This cover closes the top of the parachute bay of a jet target drone, and is thrown off upward at recovery.
- It continues a round fuselage of 240 mm outside radius. The bay is 600 mm long, and the fixed skin below ends at the horizontal centre line.
- Measured aft from the bay's front seam, stiffening bows lie under it at 40 and 560 mm. Each has M5 threads at 30, 60, 90, 120 and 150 degrees round the top.
- A rail runs along each side, 5 degrees above the centre line, with six M5 threads from 60 to 540 mm.
- Two parachute straps leave the bay 28 mm behind the front seam, 45 mm right of centre, in a band 10 mm wide. They run forward onto the fixed spine and slant toward its middle: the inner one crosses the cover's front edge 28 mm right of centre.
- Air lifts it with up to 1.4 kN. Screw heads must lie flush.
- Salt water; 40 a year.

The cover must follow a plain cylinder and let go cleanly. A cylinder can be rolled, so I cut it flat by laser from 2 mm 5052 and roll it; no form tool is needed. 1.4 kN over 0.6 x 0.48 m is only 5 kPa, so the bows and rails give the stiffness and the sheet just closes the bay.

It is 599 mm long, which leaves 0.5 mm at each seam, and its lower edges stop 1 mm short of the centre line, so it doesn't bind as it lifts. The straps pass through a notch in the front edge, 36 mm wide and about 34 deep, with 7 mm corners. It is open to the front, so that the cover can lift off without dragging the straps. It runs from 21 to 57 mm right of centre, further in than out, because the straps slant. A notch of 24 mm, centred where they leave the bay, would reach in only to 33 mm right of centre. The inner strap crosses the front edge at 28, so it would lie over the cover's corner and be caught as the cover lifts.

The 22 holes are countersunk for small-head M5 screws. Their cone is 1.25 mm deep; a standard head needs 2.85 and would break through the sheet.

The part in build123d (millimetres):

```python
"""Parachute cover.

x runs aft from the tip of the aircraft's nose probe, and the bay's front seam is at x = 3955; y points right, and z up from the fuselage's axis."""

import math
from functools import cache
from typing import NamedTuple
from build123d import *

RADIUS, WALL = 240, 2
BOND = 0.08
SEAM = 0.5
BODY = [  # station, bottom, top, half width, height of the widest line, fullness of the upper half
    (110, -58, -24, 17, -41, 2), (310, -101, 37, 69, -32, 2), (683, -165, 131, 148, -17, 2),
    (1060, -204, 187, 196, 0, 2), (1500, -228, 223, 225, 0, 2), (2100, -RADIUS, RADIUS, RADIUS, 0, 2),
    (4585, -RADIUS, RADIUS, RADIUS, 0, 2), (4820, -226, 228, 227, 0, 2.65), (5050, -205, 215, 210, 0, 2.75),
    (5280, -175, 201, 188, 0, 2.7), (5550, -132, 173, 152, 0, 2.3), (5750, -75, 139, 107, 20, 2), (6020, 14, 76, 31, 45, 2),
]
TANK_X = 2365
CHUTE_X = 3955
TAIL_X = 4555
FRAME_W = 50
STRIP_ARC = 10
BOW_T = 20
FLANGE_T = 4
RISER_NOTCH = (39, 36, 34)  # in the parachute cover's front edge: place, width, length; it reaches further in than out, as the straps slant
CLEAR = {3: 3.4, 4: 4.5, 5: 5.5, 6: 6.6, 8: 9, 10: 11, 12: 13, 16: 17.5}
SUNK_HEAD = {4: (8.96, 2.5), 5: (11.2, 3), 8: (17.92, 5)}  # ISO 10642
SMALL_HEAD = {4: (6, 2), 5: (8, 2.5)}  # small-head countersunk screws, for thin skins
TOP = (Align.CENTER, Align.CENTER, Align.MAX)


def sin(degrees):
    return math.sin(math.radians(degrees))


def cos(degrees):
    return math.cos(math.radians(degrees))


def spread(first, last, count):
    return [first + (last - first) * k / (count - 1) for k in range(count)]


def seat(point, outward):
    """The place of a screw's head, with its shank pointing away from outward."""
    return Plane(point, z_dir=outward).location


def axis_of(place):
    return Plane(place).z_dir


def blend(rows, x):
    """The row at x, on a smooth curve through the rows that never overshoots them."""
    if not rows[0][0] < x < rows[-1][0]:
        a, b = rows[:2] if x <= rows[0][0] else rows[-2:]
        return [u + (v - u) * (x - a[0]) / (b[0] - a[0]) for u, v in zip(a[1:], b[1:])]
    k = max(i for i, row in enumerate(rows) if row[0] <= x)
    h = rows[k + 1][0] - rows[k][0]
    t, out = (x - rows[k][0]) / h, []
    for i in range(1, len(rows[0])):
        rates = [(rows[j + 1][i] - rows[j][i]) / (rows[j + 1][0] - rows[j][0]) for j in (max(k - 1, 0), k, min(k + 1, len(rows) - 2))]
        p, q = (2 * a * b / (a + b) if a * b > 0 else 0 for a, b in zip(rates, rates[1:]))
        out.append((1 + 2 * t) * (1 - t) ** 2 * rows[k][i] + t * (1 - t) ** 2 * h * p + t * t * (3 - 2 * t) * rows[k + 1][i] + t * t * (t - 1) * h * q)
    return out


def curve(points):
    return Edge.make_spline(points, parameters=list(range(len(points))))


def lines(*points):
    return [Edge.make_line(a, b) for a, b in zip(points, points[1:])]


def stand_off(point, along, around, distance, way):
    """The point moved off its surface by distance, and slid back along it into its own section, which is square to way."""
    normal = around.cross(along).normalized()
    return point + normal * distance - along * (distance * normal.dot(way) / along.dot(way))


@cache
def countersunk(d, small=False):
    """The room of a flush screw's hole; the cone runs on above the face, which may be curved."""
    r, head = CLEAR[d] / 2, (SMALL_HEAD if small else SUNK_HEAD)[d][0] / 2
    with BuildPart() as room:
        for z in spread(0.6, r - head, 3):
            with BuildSketch(Plane.XY.offset(z)):
                Circle(head + z)
        loft()
        Cylinder(r, 13, align=TOP)
    return room.part


def outline(x, angle):
    bottom, top, half, mid, n = blend(BODY, x)
    high, n = (top - mid, n) if sin(angle) > 0 else (mid - bottom, 2)
    r = (abs(cos(angle) / half) ** n + abs(sin(angle) / high) ** n) ** (-1 / n)
    return Vector(x, r * cos(angle), mid + r * sin(angle))


def slopes(x, angle):
    return outline(x + 0.5, angle) - outline(x - 0.5, angle), outline(x, angle + 0.01) - outline(x, angle - 0.01)


def on_skin(x, angle, depth=0):
    along, around = slopes(x, angle)
    return Plane(outline(x, angle), x_dir=along, z_dir=around.cross(along)).offset(-depth).location


def under_skin(x, angle, depth):
    return stand_off(outline(x, angle), *slopes(x, angle), -depth, Vector(1, 0, 0))


def half_ring(x, depth, facing, gap=0):
    """Points on the half of a section that faces that angle, up to gap from its parting."""
    short = math.degrees(gap / (blend(BODY, x)[2] - depth))
    return [under_skin(x, a, depth) for a in spread(facing - 90 + short, facing + 90 - short, 25)]


def stations(x0, x1):
    return spread(x0, x1, max(round((x1 - x0) / (30 if x0 > TANK_X else 50)), 2) + 1)


def half_shell(x0, x1, facing, gap=BOND):
    """The skin on that side, between two seams."""
    def section(x):
        out, inner = half_ring(x, 0, facing, gap), half_ring(x, WALL, facing, gap)
        if straight:
            return Wire([*(Edge.make_three_point_arc(*p[::12]) for p in (out, inner)), *lines(out[0], inner[0]), *lines(out[-1], inner[-1])])
        return Wire([curve(out), *lines(out[-1], inner[-1]), curve(inner[::-1]), *lines(inner[0], out[0])])
    straight = x0 > BODY[5][0] and x1 < BODY[6][0]
    return Solid.extrude(Face(section(x0)), (x1 - x0, 0, 0)) if straight else Solid.make_loft([section(x) for x in stations(x0, x1)])


RIGHT = (0, 1, 0)
HALF_W = FRAME_W / 2
ARCH = spread(30, 150, 5)


def screw_ring(x, angles):
    return [on_skin(x, a) for a in angles]


def where(places, way):
    """Those that face that way."""
    return [p for p in places if axis_of(p).dot(Vector(way)) > 0]


BOW_X, CHUTE_MID = CHUTE_X + HALF_W + FLANGE_T + 1, (CHUTE_X + TAIL_X) / 2
BOW_SCREWS = screw_ring(BOW_X + BOW_T / 2, ARCH)
END_FOR_END = Pos(CHUTE_MID, 0, 0) * Rot(0, 0, 180) * Pos(-CHUTE_MID, 0, 0)  # from the front of the parachute bay to its rear
RAIL_SCREWS = [seat((x, RADIUS, 0), RIGHT) for x in spread(-240, 240, 6)]
COVER_RAILS = [turn * Pos(CHUTE_MID, 0, 0) * Rot(STRIP_ARC / 2, 0, 0) for turn in (Pos(), END_FOR_END)]
COVER_SCREWS = [turn * p for turn in (Pos(), END_FOR_END) for p in BOW_SCREWS] + [rail * p for rail in COVER_RAILS for p in RAIL_SCREWS]


def skin(x0, x1, facing, screws=(), holes=(), gap=BOND):
    """Half a shell with its countersunk M5 holes, and plain holes given as (places, diameter)."""
    way = (0, cos(facing), sin(facing))
    with BuildPart() as shell:
        add(half_shell(x0, x1, facing, gap))
        if screws:
            with Locations(*where(screws, way)):
                add(countersunk(5, True), mode=Mode.SUBTRACT)
        for places, d in holes:
            with Locations(*where(places, way)):
                Hole(d / 2, 6 * WALL)
    return shell.part


class Opening(NamedTuple):
    """In a rolled skin. It is cut in the flat, so its edges are radial; without a corner radius it is round."""
    x: float
    angle: float
    length: float
    width: float
    corner: float = 0


class Rolled(NamedTuple):
    x0: float
    x1: float
    facing: float
    gap: float
    openings: list


NEUTRAL = RADIUS - WALL / 2
COVER = Rolled(CHUTE_X + SEAM, TAIL_X - SEAM, 90, 2 * SEAM, [Opening(CHUTE_X, 90 - math.degrees(math.asin(RISER_NOTCH[0] / RADIUS)), 2 * RISER_NOTCH[2], RISER_NOTCH[1], 7)])


def opening_room(opening):
    with BuildPart() as room:
        for depth in (-2, 6 * WALL):
            width = 2 * (RADIUS - depth) * math.tan(opening.width / 2 / NEUTRAL)
            with BuildSketch(on_skin(opening.x, opening.angle, depth)):
                if opening.corner:
                    RectangleRounded(opening.length, width, opening.corner)
                else:
                    Ellipse(opening.length / 2, width / 2)
        loft(ruled=True)
    return room.part


sheet = COVER
screws = COVER_SCREWS
holes = []

with BuildPart() as shell:
    add(skin(sheet.x0, sheet.x1, sheet.facing, screws, holes, sheet.gap))
    add([opening_room(opening) for opening in sheet.openings], mode=Mode.SUBTRACT)

result = shell.part
```
